A small sealed motor spins the spray disc of a crop-spraying drone and gives off about 8 W inside a closed can. This piece carries that heat from the motor's end face up into the aluminium cap above it. The motor's end is flat over 26 mm diameter. The cap's boss is 28 mm across with a 10 mm hole in its middle, on the same axis, and the motor's lead rises through it. Assembled, the faces stand 1.6 mm apart, give or take the tolerances of can and motor. The step in temperature should stay under 10 K, and the motor must not be strained. Two go into each drone, 200 a year.

The gap varies with the can's length, so a hard spacer would either leave air or push on the motor. I use a soft, ceramic-filled silicone gap pad of 6 W/mK, 2 mm thick when free. Pressed to 1.6 mm it gives way by a fifth, which takes up the scatter.

The ring is 26 mm outside, the whole flat of the motor, and 10 mm inside to match the hole for the lead. That leaves 452 mm². Its resistance is 0.0016 / (6 × 0.000452) = 0.6 K/W, so 8 W cost about 5 K.

It is a flat ring, cut by laser from sheet. No glue is needed, since the cap holds it pressed.

The part in CadQuery (millimetres):

```python
"""Atomizer pad."""

import cadquery as cq

ROD_LEAD_HOLE = 10
SPINNER_PAD_T = 2

d = 26
bore = ROD_LEAD_HOLE

result = cq.Workplane("XY").circle(d / 2).circle(bore / 2).extrude(SPINNER_PAD_T)
```
